Two identical uprights form one leg of a portal over a pallet conveyor, indoors, and 24 are needed a year. Heights are from the floor: the post stands on a 12.7 mm foot plate, ends at 3,220 mm, and is joined to cross tubes 63.5 mm wide. On its outer face, along the centreline, M8 screws hold arm brackets at 878, 992, 2,518 and 2,632 mm and a winder's frame at 1,935 and 2,270 mm. On its inner face, M10 bolts hold a truss at 3,058 and 3,128 mm, and M6 screws hold a panel at 1,400 and 1,850 mm and a light sensor at 745 mm, 7.25 mm off the centreline. It carries up to 2 kN downward and 200 N sideways at 2,575 mm.

I take 63.5 mm square tube, so that the cross tubes meet it flush, with a 4.76 mm wall in S235. Standing alone, fixed at the floor, it sees 200 N × 2,575 mm = 515 N m. With a section modulus of about 18,700 mm³ that is 28 MPa, so stiffness matters more than strength: the tip of that lever moves about 9 mm before the truss and cross tubes help.

The tube is sawn to 3,207.3 mm and drilled in a jig, because eleven holes on two faces have to match other frames. A thread cut in the wall would give M8 less than four pitches. I drill for rivet nuts instead: 11 mm for M8, 13 mm for M10 and 9 mm for M6. They also let every screw go in from outside a closed tube. Both posts of the leg get the same holes, so there is no front or rear version to mix up.

CAD program (OpenSCAD, mm):

```openscad
// Spooler post.

$fn = 96;

PLATE_13 = 12.7;
// 2.5 inch square tube
POST = 63.5;
POST_WALL = 4.76;
POST_R = 9.5;
// rivet nuts' holes, by thread; they carry every thread in a tube's wall
RIVET_NUT_6 = 9;
RIVET_NUT_8 = 11;
RIVET_NUT_10 = 13;
HEIGHT = 3220;
TRUSS = 254;
TRUSS_BOLTS = [-35, 35];
TRUSS_Z = HEIGHT - TRUSS / 2;
LOWER_Z = 935;
UPPER_Z = 2575;
BRACKET_BOLTS = [-57, 57];
SUPPORT_BOLTS = [1935, 2270];
PANEL_BOLTS = [1400, 1850];
// light beams cross between the front posts and between the rear ones, at the pallet's height; a sensor's window lies so far from its screw
LIGHT_Z = 760;
WINDOW = 15;
LOAD_Y = 39;
LEFT = [0, -90, 0];
RIGHT = [0, 90, 0];
eps = 0.01;

// Holes from each point along way.
module drill(points, way, d, depth) {
    for (p = points)
        translate(p)
            rotate(way)
                translate([0, 0, -eps])
                    cylinder(d = d, h = depth + 2 * eps);
}

module rounded_square(size, radius) {
    offset(r = radius)
        square(size - 2 * radius, center = true);
}

// Square tube along z.
module post_tube(start, end) {
    translate([0, 0, start])
        linear_extrude(end - start)
            difference() {
                rounded_square(POST, POST_R);
                rounded_square(POST - 2 * POST_WALL, POST_R - POST_WALL);
            }
}

beam_y = LOAD_Y - POST / 2;
bracket_zs = [LOWER_Z, UPPER_Z];

difference() {
    post_tube(PLATE_13, HEIGHT);
    drill([for (z = bracket_zs, dz = BRACKET_BOLTS) [-POST / 2, 0, z + dz]], RIGHT, RIVET_NUT_8, POST_WALL);
    drill([for (z = SUPPORT_BOLTS) [-POST / 2, 0, z]], RIGHT, RIVET_NUT_8, POST_WALL);
    drill([[POST / 2, beam_y, LIGHT_Z - WINDOW]], LEFT, RIVET_NUT_6, POST_WALL);
    drill([for (z = PANEL_BOLTS) [POST / 2, 0, z]], LEFT, RIVET_NUT_6, POST_WALL);
    drill([for (dz = TRUSS_BOLTS) [POST / 2, 0, TRUSS_Z + dz]], LEFT, RIVET_NUT_10, POST_WALL);
}
```
